- Job: the outer wall of a low guard that turns with a robot's turret. A loose 12 mm cable rolls inside it as the turret slews, and must not escape.
- Datum: slew axis, at the deck's top face.
- Cover: a flat aluminium ring sector, 5 mm thick, its underside at 21 mm. Its outer edge is at 274.5 mm radius and spans 175°. The wall joins this edge.
- Cable: lies on the deck and leans outwards against the wall.
- Deck: stands still and isn't quite flat. The wall mustn't rub on it.
- Room: a fixed rubber boot begins at 293 mm radius.
- Load: a few newtons from the cable.
- Water and grit on the deck; 40 a year.

Two gaps decide the height. Below, the wall must clear an uneven deck, yet leave no slot that a 12 mm cable could creep into. I leave 4 mm, a third of the cable. Above, it ends level with the cover's top at 26 mm. That makes a strip 22 mm high.

The strip stands outside the cover's edge, with its inner face at 274.5 mm. The cable then meets one smooth wall, and the weld can be laid from above, where no bead touches the cable. At 3 mm thick it is easy to weld to the 5 mm cover and stiff enough for a few newtons. The outside comes to 277.5 mm, well clear of the boot.

It is laser-cut as a straight strip about 843 mm long and rolled to the arc. 5052 bends without cracking and welds well.

CAD program (FreeCAD, mm):

```python
"""Loop rim. The z axis is the slew axis; z = 0 is the rim's lower edge, 4 mm above the deck's top face."""

import FreeCAD as App
import Part
from FreeCAD import Vector

FLANGE_D = 285
SUPPLY_D = 12
LOOP_R = 60
LOOP_IN = (FLANGE_D + SUPPLY_D) / 2
LOOP_OUT = LOOP_IN + 2 * LOOP_R
LOOP_SECTOR, LOOP_ROOM, LOOP_GAP = (150, 325), 21, 4  # the guard turns with the turret; its cover and its rim stand so far off the deck
LOOP_COVER_T = 5
LOOP_RIM_T = 3
LOOP_RIM_R, LOOP_RIM_H = LOOP_OUT + SUPPLY_D / 2, LOOP_ROOM + LOOP_COVER_T - LOOP_GAP
r = LOOP_RIM_R
width = LOOP_RIM_T
height = LOOP_RIM_H

start, end = LOOP_SECTOR
profile = Part.Face(Part.makePolygon([
    Vector(r, 0, 0),
    Vector(r, 0, height),
    Vector(r + width, 0, height),
    Vector(r + width, 0, 0),
    Vector(r, 0, 0),
]))
sector = profile.revolve(Vector(0, 0, 0), Vector(0, 0, 1), end - start)
sector.rotate(Vector(0, 0, 0), Vector(0, 0, 1), start)

result = sector
Part.show(result)
```
